Design the turning housing of a small desktop robot arm, which carries the arm and holds its electrics. From its turning axis and underside (x, y, height in mm), it slides on a greased ring of radii 41.4 to 45.8; a Ø22 journal with a Ø6 × 3 pilot and three screws on radius 7.5 bears against it from below. A 9 g servo (case 22.8 × 12.2, ears 27.8 between holes) enters from below, shaft down, 28 out at −60°. The arm's post stands at x −37.5 to −9.9, y −11.4 to 6.4, and brings 0.6 N m at worst, which tips it along x. Behind it the shoulder servo, of the same size, stands on end: its case reaches to x 8.5, y ±6.1 and down to 5, and its lower ear, at x −9.9 to −7.4 with a screw head behind it, down to 0.25. The elbow servo's lead comes down in front of the post, with a plug 7.6 × 2.5. Inside go a battery, 52 × 28.6 × 14.4, centred at (0, 21.9, 12.4); a board with its underside at 10.4 and holes at (−26.3, −24.5), (−3, −36.2) and (27.7, −6); and a 14 × 16 switch board at (−36.6, 19.4, 11.6). Switch, charging socket and a USB-C port at (35, 7.1, 16.2), facing 62°, are used from outside. Two 2.8 thick covers close it flush at 22.6; 200 a year.

Nearly everything here needs a seat at a set height, so I print one PLA shell on its floor and let the seats grow up from it. The floor's underside is also the running face. It is Ø94 mm, with wall and floor 2.4 mm thick.

A pad in the middle, 4.8 mm thick, takes the journal's pilot and screws. Next to it a slot through the floor keeps the post square. Two screws from below, 16.5 and 4 mm from the slot's edge, hold it against tipping by the 0.6 N m: 600 × 16.5 / (16.5² + 4²) = 34 N on the further one. A collar 5.6 mm high steadies the base servo and takes its ear screws.

Board and covers rest on Ø5.4 pillars. Two cut-out saddles and end stops hold the battery, and the switch board slides into slots from above. The lid's ledge stands on a 45° corbel, so it prints without support. USB-C plug, switch and charger each have an opening in the wall. Two triangular windows let air in; their curved roofs do need supports, and the wall is thicker round them.

The model, in build123d:

```python
"""Drum. Its underside, from which the brief measures heights, lies at z = 21.4 here."""

import math
from build123d import *

RUN = 0.3  # gap between printed faces that move
SEAT = 0.2  # room round a part that lies in a pocket
PUSH = 0.1  # room a side in a spigot or key
LEAD_IN = 0.4
PILOT_D, CLEAR_D, HEAD_D, HEAD_H = 1.7, 2.3, 4.4, 1.8  # holes for 2 mm tapping screws
SHORT_SCREW = 7
SERVO_L, SERVO_W, SERVO_AXIS = 22.8, 12.2, 6.1
SERVO_UP = 6.8
EARS_L = 32.3
EAR_T = 2.5
EAR_PITCH = 27.8
COLLAR_H = 4
LEAD_NOTCH = (0.6, 5)
SERVO_MID = SERVO_AXIS - SERVO_L / 2
EAR_HOLES = [SERVO_MID - EAR_PITCH / 2, SERVO_MID + EAR_PITCH / 2]
COLLAR_TOP = SERVO_UP + COLLAR_H
GEAR_Z = COLLAR_TOP + RUN  # inner face of a gear on the spline
WORM_M, WORM_D, WHEEL_TEETH = 1, 11, 20
WORM_L = 12.4
WORM_CENTRES = (WORM_D + WORM_M * WHEEL_TEETH) / 2
WORM_MID = GEAR_Z + WORM_L / 2  # from the shoulder servo's ears to the shoulder's axis, along x
BASE_M = 1
BASE_TEETH = 14
RING_TEETH = 70
BASE_CENTRES = BASE_M * (RING_TEETH - BASE_TEETH) / 2
RETAINER_SCREW_R = 7.5
CENTRE_D = 6
DRUM_R, DRUM_Z, DECK_Z, DECK_CHAMFER = 47, 21.4, 44, 1
WALL, DECK_T = 2.4, 2.8
FLOOR_Z, LEDGE_Z, INNER_R = DRUM_Z + WALL, DECK_Z - DECK_T, DRUM_R - WALL
LID_R, LID_FRONT, SEAM_Y, LEDGE_R = 42.5, -37.5, 6.6, 41
LID_SCREW, LID_BOSS_D = (15.5, 4.5), 5.4
COVER_SCREW = (0, 41)
DRUM_WINDOWS = [[(-21.3, 26.7), (-21.3, 34.8), (-8, 26.7)], [(-15, 38.5), (-1.7, 38.5), (-1.7, 30.4)]]  # y, z of the corners' centres
DRUM_WINDOW_R, DRUM_WINDOW_CHAMFER, THICK_WALL = 1.5, 0.5, (-38, 6)
BASE_SERVO_ANGLE, EAR_BOSS_H = -60, 5.6
PAD_D = 21
PACK_L, PACK_W, PACK_T, PACK_Y, SADDLE_X = 52, 28.6, 14.4, 21.9, 16  # two 14500 cells in a sleeve
PACK_Z, PACK_STOP = LEDGE_Z - SEAT - PACK_T / 2, (3, 8, 5.4)
SWITCH_ANGLE, SWITCH_R, MODULE_Z = -28, 41.4, 33  # middle of the module's outer board face; the lever stands 2 proud of the drum
MODULE_W = 14
MODULE_H = 16
SWITCH_Z = 5
SWITCH_BODY = (4.4, 11.6, 4.4)
MODULE_WALL = 1.6
CHARGE_Z = -3
BOARD_T, BOARD_TOP = 1.6, 33.4
BOARD_SCREWS = [(-26.3, -24.5), (-3, -36.2), (27.7, -6)]
PLUG = (2.5, 7.6, 14)
CONTROLLER_AT, CONTROLLER_ANGLE, CONTROLLER = (29.8, -2.6), 62, (22, 14, 1)
STRIP_H, USB_H, USB_PLUG = 1.5, 3.2, (12.35, 6.5)  # USB Type-C: the receptacle's height, and the largest body of a plug
SOCKET_H = 4.3
XH = (7.4, 7, 6.1)
SHOULDER_X, SHOULDER_Z = -24.7, 58.6
CHEEK_Y = -11.6
FAR_Y = 6.6
POST_Y = (CHEEK_Y + SEAT, FAR_Y - SEAT)
WORM_Z = SHOULDER_Z - WORM_CENTRES
POST_REAR = SHOULDER_X + WORM_MID - EAR_T
TENON_L = 6.5
POST_SCREWS = [(-33, -2.5), (-20.5, -2.5)]
RIGHT, UP, BACK = Vector(1, 0, 0), Vector(0, 0, 1), Vector(0, 1, 0)
STANDING = (Align.CENTER, Align.CENTER, Align.MIN)
HANGING = (Align.CENTER, Align.CENTER, Align.MAX)
BASE_SERVO = Rot(0, 0, BASE_SERVO_ANGLE) * Location(Plane((BASE_CENTRES, 0, DRUM_Z), -BACK, -UP))
SWITCH = Rot(0, 0, SWITCH_ANGLE) * Pos(-SWITCH_R, 0, MODULE_Z)
CONTROLLER_SEAT = Pos(*CONTROLLER_AT, BOARD_TOP) * Rot(0, 0, CONTROLLER_ANGLE)  # the USB port looks along +x
RETAINER_SCREWS = [(RETAINER_SCREW_R * math.cos(a), RETAINER_SCREW_R * math.sin(a)) for a in (0, math.tau / 3, -math.tau / 3)]


def side(y):
    """The sketch plane (x, z) at y."""
    return Plane.XZ.offset(-y)


def across(sketch, y0, y1, mode=Mode.ADD):
    """Extrudes a flat sketch in (x, z) from y0 to y1."""
    extrude(side(y0) * sketch, amount=y1 - y0, dir=BACK, mode=mode)


def block(x, y, z, mode=Mode.ADD):
    """A box between two values on each axis."""
    with Locations((sum(x) / 2, sum(y) / 2, sum(z) / 2)):
        Box(*(abs(b - a) for a, b in (x, y, z)), mode=mode)


def bore(place, d, depth, lead_in=0, mode=Mode.SUBTRACT):
    """A round hole from place along its -z, with a chamfered mouth."""
    with Locations(place):
        Cylinder(d / 2, depth, align=HANGING, mode=mode)
        if lead_in:
            Cone(d / 2, d / 2 + lead_in, lead_in, align=HANGING, mode=mode)


def from_below(x, y, z):
    return Pos(x, y, z) * Rot(180, 0, 0)


def outline(corners):
    """A polygon whose corners (x, y) or (x, y, radius) are sharp or rounded."""
    with BuildSketch(mode=Mode.PRIVATE) as shape:
        Polygon(*[c[:2] for c in corners], align=None)
        for x, y, radius in (c for c in corners if len(c) == 3):
            fillet(shape.vertices().sort_by_distance((x, y, 0))[0], radius)
    return shape.sketch


def window(centres, radius):
    """A triangular window round its corners' centres."""
    with BuildSketch(mode=Mode.PRIVATE) as shape:
        Polygon(*centres, align=None)
        offset(amount=radius)
    return shape.sketch


corbel_z, front, far = LEDGE_Z - 1.2, LID_FRONT - SEAT, 2 * DRUM_R
pad_top = WORM_Z + SERVO_AXIS - SERVO_L - SEAT
with BuildPart(mode=Mode.PRIVATE) as room:  # under the lid: its ledge stands on a 45 degree corbel
    with BuildSketch(Plane.XZ):
        Polygon((0, FLOOR_Z), (INNER_R, FLOOR_Z), (INNER_R, corbel_z - INNER_R + LEDGE_R), (LEDGE_R, corbel_z), (LEDGE_R, LEDGE_Z),
                (LID_R + SEAT, LEDGE_Z), (LID_R + SEAT, DECK_Z), (0, DECK_Z), align=None)
    revolve(axis=Axis.Z)
    across(outline([(front, DECK_Z), (front, corbel_z), (-DRUM_R, corbel_z - DRUM_R - front), (-DRUM_R, DECK_Z)]), -far, far, Mode.SUBTRACT)
    with BuildSketch(Plane.XZ.rotated((0, 0, THICK_WALL[0]))):  # the wall is thick round the windows
        with Locations((LEDGE_R, FLOOR_Z)):
            Rectangle(DRUM_R - LEDGE_R, LEDGE_Z - FLOOR_Z, align=Align.MIN)
    revolve(axis=Axis.Z, revolution_arc=THICK_WALL[1] - THICK_WALL[0], mode=Mode.SUBTRACT)
with BuildPart(mode=Mode.PRIVATE) as bay:  # under the battery cover
    with Locations((0, 0, FLOOR_Z)):
        Cylinder(INNER_R, DECK_Z - FLOOR_Z, align=STANDING)
    block((-far, far), (-far, SEAM_Y), (0, far), Mode.SUBTRACT)
with BuildPart() as drum:
    with Locations((0, 0, DRUM_Z)):
        Cylinder(DRUM_R, DECK_Z - DRUM_Z, align=STANDING)
    chamfer(drum.edges().sort_by(Axis.Z)[-1], DECK_CHAMFER)
    chamfer(drum.edges().sort_by(Axis.Z)[0], RUN)
    add([room.part, bay.part], mode=Mode.SUBTRACT)
    block((-far, far), (SEAM_Y, far), (LEDGE_Z, DECK_Z), Mode.SUBTRACT)
    for centres in DRUM_WINDOWS:
        extrude(Plane.YZ.offset(DRUM_R) * window(centres, DRUM_WINDOW_R), amount=DRUM_R / 3, dir=-RIGHT, mode=Mode.SUBTRACT)
    chamfer(drum.edges(Select.LAST).filter_by(lambda e: all(math.hypot((e @ t).X, (e @ t).Y) > DRUM_R - 0.01 for t in (0, 0.5, 1)) and e.center().Y < 0), DRUM_WINDOW_CHAMFER)

    # Pad under the shoulder servo; it takes the journal's pilot and screws
    bore(Pos(0, 0, pad_top), PAD_D, pad_top - FLOOR_Z, mode=Mode.ADD)
    bore(from_below(0, 0, DRUM_Z), CENTRE_D + 2 * PUSH, pad_top - DRUM_Z, LEAD_IN)
    for x, y in RETAINER_SCREWS:
        bore(Pos(x, y, pad_top), PILOT_D, pad_top - DRUM_Z)

    # Mortise for the post, and room for the shoulder servo's lower ear and its screw
    ear_x, height = POST_REAR + EAR_T, (DRUM_Z, pad_top)
    block((POST_REAR - TENON_L - PUSH, POST_REAR + PUSH), (POST_Y[0] - PUSH, POST_Y[1] + PUSH), height, Mode.SUBTRACT)
    block((POST_REAR, ear_x + RUN), (-SERVO_W / 2 - SEAT, SERVO_W / 2 + SEAT), height, Mode.SUBTRACT)
    block((ear_x, ear_x + HEAD_H + SEAT), (-HEAD_D / 2, HEAD_D / 2), height, Mode.SUBTRACT)
    for x, y in POST_SCREWS:
        bore(Pos(x, y, FLOOR_Z), CLEAR_D, WALL)

    # Collar for the base servo, which goes in from below
    with Locations(BASE_SERVO * Pos(SERVO_MID, 0, 0)):
        Box(EARS_L + 1, SERVO_W + 3.6, EAR_BOSS_H, align=HANGING)
        with Locations((-SEAT, 0, 0)):
            Box(SERVO_L + 4 * SEAT, SERVO_W + 2 * SEAT, EAR_BOSS_H, align=HANGING, mode=Mode.SUBTRACT)
        with Locations((SERVO_L / 2 + SEAT, 0, 0)):  # the lead passes here
            Box(2 * LEAD_NOTCH[0], LEAD_NOTCH[1], EAR_BOSS_H, align=HANGING, mode=Mode.SUBTRACT)
    for x in EAR_HOLES:
        bore(BASE_SERVO * Pos(x, 0, 0), PILOT_D, EAR_BOSS_H)

    # Pillars for the board, the lid and the battery cover
    for x, y, top in [*((*at, BOARD_TOP - BOARD_T) for at in BOARD_SCREWS), (*LID_SCREW, LEDGE_Z), (*COVER_SCREW, LEDGE_Z)]:
        bore(Pos(x, y, top), LID_BOSS_D, top - FLOOR_Z, mode=Mode.ADD)
        bore(Pos(x, y, top), PILOT_D, SHORT_SCREW)
    block((-1, 1), (COVER_SCREW[1] + 2, INNER_R + 1), (FLOOR_Z, LEDGE_Z))

    # Saddles and end stops for the battery
    with BuildSketch(Plane.YZ, mode=Mode.PRIVATE) as saddle:
        with Locations((PACK_Y, FLOOR_Z)):
            Rectangle(PACK_W + 1.6, PACK_Z - FLOOR_Z - 3, align=(Align.CENTER, Align.MIN))
        with Locations((PACK_Y, PACK_Z)):
            SlotOverall(PACK_W + 2 * PUSH, PACK_T + 2 * PUSH, mode=Mode.SUBTRACT)
    for hand in (-1, 1):
        extrude(Pos(hand * SADDLE_X, 0, 0) * saddle.sketch, amount=1, both=True)
        end = hand * (PACK_L / 2 + RUN)
        block((end, end + hand * PACK_STOP[0]), (PACK_Y, PACK_Y + PACK_STOP[1]), (FLOOR_Z, FLOOR_Z + PACK_STOP[2]))

    # Slots for the switch module, with windows for its switch and charging socket
    top, half = LEDGE_Z - MODULE_Z, MODULE_W / 2
    with Locations(SWITCH):
        block((SWITCH_R - INNER_R - 1, BOARD_T + MODULE_WALL), (-half - MODULE_WALL, half + MODULE_WALL), (FLOOR_Z - MODULE_Z, top))
        block((-PUSH, BOARD_T + PUSH), (-half - PUSH, half + PUSH), (-MODULE_H / 2, top), Mode.SUBTRACT)
        block((0, BOARD_T + MODULE_WALL), (1 - half, half - 1), (-MODULE_H / 2, top), Mode.SUBTRACT)
        for width, sill in ((SWITCH_BODY[1], SWITCH_Z - SWITCH_BODY[2] / 2), (XH[0], CHARGE_Z - XH[2] / 2)):
            block((-DRUM_R, 0), (-width / 2 - SEAT, width / 2 + SEAT), (sill - SEAT, top), Mode.SUBTRACT)

    # Way through the far wall for a USB-C plug
    with Locations(CONTROLLER_SEAT):
        sill = SOCKET_H + STRIP_H - USB_H / 2 - USB_PLUG[1] / 2 - RUN
        block((CONTROLLER[0] / 2, DRUM_R), (-USB_PLUG[0] / 2 - RUN, USB_PLUG[0] / 2 + RUN), (sill, LEDGE_Z - BOARD_TOP), Mode.SUBTRACT)

    slot = PLUG[1] / 2 + 2 * SEAT  # the elbow lead's way down, wide enough for its plug
    block((front - 3.2, front + 1), (-slot, slot), (PACK_Z, DECK_Z), Mode.SUBTRACT)

result = drum.part
```
